Between a robot's fixed elbow and its fist, a metal spine needs a smooth cover in two halves; this is the front one. Sizes in mm, from the elbow's centre along the forearm and from the spine's mid-plane.

- Spine: web 3 thick, 22 wide at the elbow and 19 at the fist, flanges up to 3 high in front; screw holes of 3.9 at 54 and 120. It bends at the elbow: above, it leans 25 degrees forward and leaves through this piece's upper end, up to 13 in front of the mid-plane.
- Upper arm: ends in a fork 48 wide, in which this piece's upper end sits without moving.
- Fist: its shell begins at 170 with an inside width of 37; the forearm must run into it.
- Rear half: meets on the mid-plane, with a rebate 2.2 deep that starts 1.2 inside the outline; 2.5 of plastic lies behind the web at each screw.
- Handled by children, indoors. Left and right are alike.
- Two per robot, 2,000 robots a year.

Both ends of this shell hide inside a neighbour, and that gives its outline. The knuckle is 45 to 46 mm wide and fills the 48 mm fork with 1 mm or a little more at each side. Below it the arm swells to 61 mm, tapers to 54 mm and then necks down to a wrist of 35 mm. The wrist runs into the fist by 7 mm at the seam and, as both ends lean, by 5 mm at the front, with 1 mm all round, so no open edge shows.

It is moulded in ABS with a 2.5 mm wall. Being symmetrical it serves both arms. It is meant for a plain two-part mould, so the grooves start at the seam's plane and the lip stays whole. Cutters that started 1 mm behind the seam would pierce the root of the lip in four places, each 1.2 mm wide and 1 mm high, and the piece couldn't leave such a mould.

Two bosses rest on the web. A 16 mm screw from behind passes 2.5 mm of plastic and 3 mm of web, and bites for 10.5 mm. Round the bosses the wall is thinned to 1.75 mm, which keeps sink marks off the visible front. The seam carries a 2 mm lip for the rear half's rebate, and two fine grooves ring the arm.

CAD program (CadQuery, mm):

```python
"""Forearm front. The origin is the elbow's centre on the spine's mid-plane: x across, y toward the shoulder, z forward.
Places along the forearm are therefore negative in y."""

import math
import cadquery as cq

WALL = 2.5
DRAFT = 1.5
SHUT_OFF = 3  # lean of the open ends of shells, where the halves of their moulds shut on each other
END_RISE = math.tan(math.radians(SHUT_OFF))
LIP, MID = 2, 1.45  # height of the lip that locates one half shell in the other, and its distance from the outside
BIG = 3.5  # tapping screws for shells
PILOT = 2.8
BOSS_FLOOR, RELIEF, RELIEF_DRAFT = 1.75, 2, 10  # the wall is thinned to 0.7 of itself under a boss and so far round it
LINE = (1.2, 0.7)  # width and depth of the seam lines in the shells
FORE = [(21, 22.5, 19, 6), (12, 23, 26, 6), (0, 23, 29, 6), (-16, 23, 27.5, 5.5), (-26, 23, 26, 5), (-31, 23.6, 29, 3.5),
        (-37, 29, 30.5, 2.4), (-48, 30.5, 30.5, 2.1), (-100, 29, 29, 2), (-146, 27, 27, 2), (-156, 24.5, 24.5, 2),
        (-161, 19, 19, 2), (-167, 17.5, 17.5, 2), (-177, 17.5, 17.5, 2)]
FORE_TIES, FORE_RINGS = (-54, -120), (-71, -139)
SPINE_T = 3


def eased(rows, step):
    """Rows at even steps, on curves that pass through the given ones and never overshoot them."""
    gaps = [math.hypot(b[0] - a[0], max(abs(v - u) for u, v in zip(a[1:3], b[1:3]))) for a, b in zip(rows, rows[1:])]
    rates = [[(v - u) / h for u, v in zip(a, b)] for a, b, h in zip(rows, rows[1:], gaps)]
    slopes = [rates[0], *([2 * p * q / (p + q) if p * q > 0 else 0 for p, q in zip(a, b)] for a, b in zip(rates, rates[1:])), rates[-1]]
    count, out = round(sum(gaps) / step), []
    for i in range(count + 1):
        s, k = i * sum(gaps) / count, 0
        while k < len(gaps) - 1 and s > gaps[k]:
            s, k = s - gaps[k], k + 1
        t, h = s / gaps[k], gaps[k]
        out.append([(1 + 2 * t) * (1 - t) ** 2 * a + t * (1 - t) ** 2 * h * p + t * t * (3 - 2 * t) * b + t * t * (t - 1) * h * q
                    for a, b, p, q in zip(rows[k], rows[k + 1], slopes[k], slopes[k + 1])])
    return out


def arch(row, count):
    """Points across one half of a section, from seam to seam."""
    y, half, depth, power, rise = row
    lean, fine = math.tan(math.radians(DRAFT)) * depth, []
    for k in range(401):
        c, s = math.cos(k * math.pi / 400), math.sin(k * math.pi / 400) if k < 400 else 0
        across, out = math.copysign(abs(c) ** (2 / power), c), s ** (2 / power)
        z = depth * out
        fine.append(((half - lean * out) * across, y + rise * z, z))
    run = [0]
    for a, b in zip(fine, fine[1:]):
        run.append(run[-1] + math.dist(a, b))
    points, i = [cq.Vector(*fine[0])], 0
    for k in range(1, count):
        s = run[-1] * k / count
        while run[i + 1] <= s:
            i += 1
        a, b = cq.Vector(*fine[i]), cq.Vector(*fine[i + 1])
        points.append(a + (b - a) * ((s - run[i]) / (run[i + 1] - run[i])))
    return [*points, cq.Vector(*fine[-1])]


def moved_in(rings, inset):
    """The rings of a skin, moved inward along its normals."""
    out, n = [], len(rings[0])
    for i, ring in enumerate(rings):
        before, after, moved = rings[max(i - 1, 0)], rings[min(i + 1, len(rings) - 1)], []
        for j, point in enumerate(ring):
            along = cq.Vector(0, 0, ring[1].z * (1 - j)) if j in (0, n - 1) else ring[j + 1] - ring[j - 1]
            moved.append(point + along.cross(after[j] - before[j]).normalized() * inset)
        out.append(moved)
    return out


def flatten(rings, end, shifts):
    """Shifts the first (0) or last (-1) ring into its end's plane; the rings next to it follow part of the way."""
    for k, share in enumerate((1, 0.7, 0.42, 0.2, 0.06)):
        i = -1 - k if end else k
        rings[i] = [point + shift * share for point, shift in zip(rings[i], shifts)]


def forearm_form(inset=0, step=1.5, count=32):
    """The half of the sculpted body in front of its seam at z = 0, lofted along y; with inset, the room inside it."""
    rows = [[*row, 0] for row in sorted(FORE)]
    rows[0][-1], rows[-1][-1] = END_RISE, -END_RISE  # draft on both ends
    rows = eased(rows, step)
    rings = moved_in([arch(row, count) for row in rows], inset)
    for k in (0, -1):
        level, rise = rows[k][0], rows[k][-1]
        flatten(rings, k, [cq.Vector(0, level + rise * abs(p.z) - p.y, 0) for p in rings[k]])
    skin = cq.Face.makeSplineApprox(rings, tol=0.05, minDeg=3, maxDeg=3)
    *ends, rim_a, rim_b = sorted(skin.Edges(), key=lambda e: -abs(e.positionAt(0.5).z))
    chords = [cq.Edge.makeLine(e.startPoint(), e.endPoint()) for e in ends]
    flats = [cq.Face.makeFromWires(cq.Wire.assembleEdges(edges))
             for edges in (*([e, chord] for e, chord in zip(ends, chords)), [rim_a, rim_b, *chords])]
    return cq.Solid.makeSolid(cq.Shell.makeShell([skin, *flats])).fix()


def seam_face(form):
    """The flat side of a half body."""
    return cq.Workplane(obj=form).faces("<Z").val()


def peg(y, z0, z1, d, draft):
    """A round peg of diameter d at z0, which grows by its draft toward z1."""
    length = abs(z1 - z0)
    return cq.Solid.makeCone(d / 2, d / 2 + length * math.tan(math.radians(draft)), length,
                             cq.Vector(0, y, z0), cq.Vector(0, 0, math.copysign(1, z1 - z0)))


def boss(y, tip, root):
    """A screw boss from its tip to beyond the wall, cored through."""
    return peg(y, tip, root, 2 * BIG - 0.4, 0.55).cut(peg(y, tip, root, PILOT, -0.55))


def relief(room, y):
    """A dish inside a skin that shows, round the root of its boss, down to room. The root is then no thicker than the plain wall, and draws no sink mark."""
    reach = 12
    line = cq.Edge.makeLine(cq.Vector(0, y, 1), cq.Vector(0, y, 60))
    root = max(v.Z for v in line.intersect(room).Vertices())
    d = 2 * (BIG + RELIEF - reach * math.tan(math.radians(RELIEF_DRAFT)))
    return peg(y, root + reach, max(root - 2 * reach, 1), d, RELIEF_DRAFT).intersect(room)


def groove(floor, y):
    """A fine line round a half body. It starts at the seam's plane, so that the lip stays whole."""
    growth = 2 * 60 * math.tan(math.radians(0.6))
    return (
        cq.Workplane("XY", origin=(0, y, 0))
        .rect(120, LINE[0])
        .workplane(offset=60)
        .rect(120 + growth, LINE[0] + growth)
        .loft()
        .cut(floor)
    )


# A half body, hollowed to the wall, with the lip along its seam
hollow, middle = forearm_form(WALL), forearm_form(MID)
arm = cq.Workplane(obj=forearm_form()).cut(hollow)
for face in seam_face(middle).cut(seam_face(hollow)).Faces():
    arm = arm.union(cq.Solid.extrudeLinear(face, cq.Vector(0, 0, -LIP)))

# Bosses, cut off in the middle of the wall that they stand on
room = forearm_form(BOSS_FLOOR)
for y in FORE_TIES:
    arm = arm.cut(relief(room, y))
for y in FORE_TIES:
    arm = arm.union(boss(y, SPINE_T / 2, 36).intersect(middle))

floor = forearm_form(LINE[1])
for y in FORE_RINGS:
    arm = arm.cut(groove(floor, y))

result = arm
```
